Air-bearing pads of a measuring machine must tilt freely to find their guide yet stand at an exactly set height, and this part carries one pad from the wall behind it. Measured from the centre of the pad's swivel, the pad offers a 118° conical seat in a pocket 8.2 mm wide that ends at 4 mm, with a 7 × 1.5 mm O-ring at 2.2 mm to keep the pad from falling off; the walls are tapped M10 × 1 and begin 6 mm away or more, and a 5 mm locknut seats at up to 29.7 mm, while in some places a ceramic guide stands 44 mm off. The load is up to 1300 N along the axis, height is set from outside the wall, and 5700 are needed a year.

The swivel is a ball 8 mm across, turned in one piece with its stud, so there is no joint to give way. Stainless 420 can be hardened, and only the ball is, because it bears on a narrow ring in the pad's cone.

Behind the ball the neck is 6.5 mm. The O-ring's 7 mm bore clears it but not the ball, which holds the pad during assembly. At the neck, 1300 N on 33 mm² is 39 MPa.

The M10 × 1 thread starts 6.5 mm from the ball's centre, clear of the pad's back. Its fine pitch moves the pad 0.1 mm in 36° of turn. The stud ends at 37 mm: the farthest locknut reaches 34.7, and the rest leaves a 2 mm deep screwdriver slot in the open. That still clears the ceramic guides by 7 mm, so one length serves every wall.

CAD program (build123d, mm):

```python
"""Ball stud."""

import math
from build123d import *

BALL_R = 4
NECK_D = 6.5
NECK_L = 5
STUD_M = 10
STUD_L = 37
STUD_THREAD = 6.5
STUD_SLOT = 2
CUT = Mode.SUBTRACT


def span(size, middle=0):
    return (middle - size / 2, middle + size / 2)


def block(xs, ys, zs, mode=Mode.ADD):
    with Locations((sum(xs) / 2, sum(ys) / 2, sum(zs) / 2)):
        Box(abs(xs[1] - xs[0]), abs(ys[1] - ys[0]), abs(zs[1] - zs[0]), mode=mode)


def ball_ended(points):
    """Revolves a ball, its neck, and the half section that follows them."""
    neck = (NECK_D / 2, math.sqrt(BALL_R ** 2 - (NECK_D / 2) ** 2))
    with BuildPart() as p:
        with BuildSketch(Plane.XZ):
            with BuildLine():
                ThreePointArc((0, -BALL_R), (BALL_R, 0), neck)
                Polyline(neck, (NECK_D / 2, NECK_L), *points, (0, -BALL_R))
            make_face()
        revolve(axis=Axis.Z)
    return p.part


with BuildPart() as p:
    add(ball_ended([(STUD_M / 2, STUD_THREAD), (STUD_M / 2, STUD_L), (0, STUD_L)]))
    block(span(STUD_SLOT), span(STUD_M), (STUD_L - STUD_SLOT, STUD_L), CUT)

result = p.part
```
